In a vacuum capacitor tuned by a 24 mm stroke, this part carries the moving electrode and closes the inner end of a bellows, with vacuum on the electrode's side and air at 1 bar within the bellows. The electrode is eleven copper cylinders, 73 to 33 mm outside in steps of 4 mm, each with a 0.3 mm floor and a hole 4 mm smaller than its outside; measured back from the largest one's floor, the 56 mm end of the bellows seats at 7 mm, and a hollow rod of 15.98 mm diameter joins on the same axis and drives the part. The cylinders run with 0.7 mm gaps at up to 6.5 kV inside glass of 85 mm bore, 40 A rms at 13.56 MHz flows from them to the bellows, and a forced drive can pull the part with 5.2 kN against a guide round the rod, whose flat end is 26 mm across; 1,000 are needed a year.

One piece has to align the cylinders with the rod, pass their current and be a wall of the vacuum. I turn it from oxygen-free copper.

The front is a stair of eleven 0.5 mm steps, each 0.05 mm smaller than its cylinder's hole, which centres the cylinders for brazing. The steps are just taller than the 0.3 mm floors. Plate and cylinders are electropolished together, because they face the voltage.

At the back, a 56.1 mm recess, 1 mm deep, centres the bellows. The rod's socket is 16 mm wide and goes 6 mm deeper, but it is blind: 6.5 mm of solid copper remains in front of it, so the rod's joint needn't be vacuum-tight.

The recess's floor is also the stop. Between the socket's chamfer, 17 mm across, and the guide's 26 mm edge it has 304 mm², so 5.2 kN presses with 17 MPa, against about 60 for soft copper. The rim is 74.5 mm across, 5.25 mm clear of the glass.

The model, in CadQuery:

```python
"""Moving plate."""

import cadquery as cq

FIT = 0.05  # comes off the shaft in braze joints and sliding fits
CHAMFER = 0.5
CYLINDER_D = 73  # the outermost moving one
CYLINDERS = 11
CYLINDER_WALL = 0.3
GAP = 0.7
RISER = 0.5
PLATE_D = 74.5
PLATE_RIM = 3.5
PLATE_L = 8
PLATE_R = 2
PLATE_BACK_D = 57
BELLOWS_D = 56
CUFF_L = 1  # depth of the recess that centres the cuff, the end of the bellows, and laps it on face and rim
ROD_D = 16
ROD_SOCKET_L = 6
CUFF_SEAT_D = BELLOWS_D + 2 * FIT
CYLINDER_STEP = 4 * (CYLINDER_WALL + GAP)  # from one diameter of a set to the next
MOVING_DS = [CYLINDER_D - n * CYLINDER_STEP for n in range(CYLINDERS)]


def stairs(diameters, way):
    """The corners of a plate's steps, from the rim inward: each seats one cylinder and centres it by its hole."""
    return [(d - CYLINDER_STEP - FIT, way * (n + rise) * RISER) for n, d in enumerate(diameters) for rise in (0, 1)]


cone = [(0, -CYLINDERS * RISER), *stairs(MOVING_DS, -1)[::-1], (PLATE_D, 0), (PLATE_D, PLATE_RIM),
        (PLATE_BACK_D, PLATE_L), (0, PLATE_L)]
plate = (
    cq.Workplane("XZ")
    .polyline([(d / 2, z) for d, z in cone])
    .close()
    .revolve(360, (0, 0), (0, 1))
)
plate = plate.edges(cq.selectors.RadiusNthSelector(-1)).edges("<Z").fillet(CHAMFER)
plate = plate.edges(cq.selectors.RadiusNthSelector(-1)).edges(">Z").fillet(PLATE_R)
plate = (
    plate.faces(">Z")
    .workplane(origin=(0, 0, 0))
    .cboreHole(ROD_D, CUFF_SEAT_D, CUFF_L, CUFF_L + ROD_SOCKET_L)  # seats of rod and bellows
)
rod_mouth = cq.selectors.BoxSelector(
    (-ROD_D, -ROD_D, PLATE_L - CUFF_L - CHAMFER),
    (ROD_D, ROD_D, PLATE_L - CUFF_L + CHAMFER),
    boundingbox=True,
)
plate = plate.edges(rod_mouth).chamfer(CHAMFER)

result = plate
```
